Under the rear of the cutting bed hang two hoppers, left and right, mirror images of each other. Their floor openings run on 133.5 mm behind the point where slag may still fall, because the scrap pan ends just past it. We need something in each hopper that brings this slag forward into the pan.

Datum: that last point, on the floor's upper face; distances run to the rear and up.

- Hopper: 1.5 mm steel, floor 320 mm wide outside. The inner side rises at 75 degrees, the outer at 46 degrees.
- Rear wall: upright, 158.5 mm behind the datum.
- The inner side folds away level 143.5 mm up.
- The floor's opening is 290 mm wide. Against the floor's underside lies the pan's 2 mm roof, whose own opening ends at the datum.
- From 45 mm behind the datum the right hopper is cut away to a height of 36.5 mm, over the laser source. Nothing may fall through there.

The load is hot slag, small offcuts and the spent beam of the 1.5 kW laser, against which the hopper's outer side is lined with 6 mm ceramic fibre board. No air should leak past. 160 a year.

A sloping plate, lined against the beam, closes the rear of the hopper and lets slag slide forward. It starts at the datum, so what comes down it lands in the pan, but for bits that stay on the 14 mm of floor at each side of the opening. It rises 140.5 mm to the rear wall. That is 41.6 degrees: on the open plate slag slides if its friction is below 140.5 / 158.5 = 0.89. The corner with the outer side falls at only 34 degrees. A piece there is pulled down by 0.56 of its weight and presses on the two faces with 0.53 + 0.42 = 0.95 of it, so it slides only if its friction is below 0.56 / 0.95 = 0.59, which is to be tested. It cannot be much steeper, as the hopper's inner side folds away 3 mm higher up.

Where the right hopper is cut away, 45 mm back, the plate is already 40 mm up and passes over the 36.5 mm opening.

Where the spent beam dwells it can burn through bare 1.5 mm steel, on the right above the laser source. So a 6 mm ceramic fibre board lines the plate's upper face, as on the outer side. It has the plate's outline, but stops 3 mm short at the sides and the head to clear the welds. It is stuck on with dabs of refractory cement after welding and painting, and the gaps round it, also those to the outer side's board, are filled with the same cement. Slag slides on board and cement, so the friction is to be tested on both.

The plate is laser-cut from 1.5 mm DC01, the hopper's own thickness, and welded in along its edges. Where the foot spans the floor's opening, the weld must fill the 1.5 mm down to the pan's roof, or air leaks past. The outline follows the two slopes: 318 mm wide at the foot, 492 mm at the head, 212 mm long. The foot's corners are rounded 3 mm to clear the hopper's bends. Turned over, the same flat blank fits the other side.

The model, in build123d:

```python
"""Hopper chute. Lies flat; y runs up its slope from the hopper's floor. A ceramic fibre board 6 thick is stuck on its upper face."""

from math import radians, tan
from build123d import *

CROSS_W = 50
BED_Y = 110
TILE = 800
SEAMS = [BED_Y + k * TILE for k in range(4)]
ROWS = [y + TILE / 2 for y in SEAMS[:3]]
HOPPER_FLOOR = 320
HOPPER_T = 1.5
HOPPER_SLOPES = (75, 46)
LID_SEAT_H = 145
OUTLET_END = 2325
UP = (0, 0, 1)


def about(size, middle=0):
    return middle - size / 2, middle + size / 2


def outline(points):
    with BuildSketch() as face:
        Polygon(*points, align=None)
    return face.sketch


def pad(face, z0, z1, mode=Mode.ADD):
    extrude(Pos(0, 0, z0) * face, z1 - z0, dir=UP, mode=mode)


HOPPER_L = TILE - CROSS_W - 2 * HOPPER_T
CHUTE = Vector(0, ROWS[2] + HOPPER_L / 2 - OUTLET_END, LID_SEAT_H - 3 * HOPPER_T)

foot = [HOPPER_FLOOR / 2 - HOPPER_T * tan(radians(slope / 2)) for slope in HOPPER_SLOPES]
head = [x + CHUTE.Z / tan(radians(slope)) for x, slope in zip(foot, HOPPER_SLOPES)]
with BuildPart() as part:
    pad(outline([(-foot[0], 0), (foot[1], 0), (head[1], CHUTE.length), (-head[0], CHUTE.length)]), *about(HOPPER_T))
    fillet(part.edges().filter_by(Axis.Z).group_by(Axis.Y)[0], 2 * HOPPER_T)

result = part.part
```
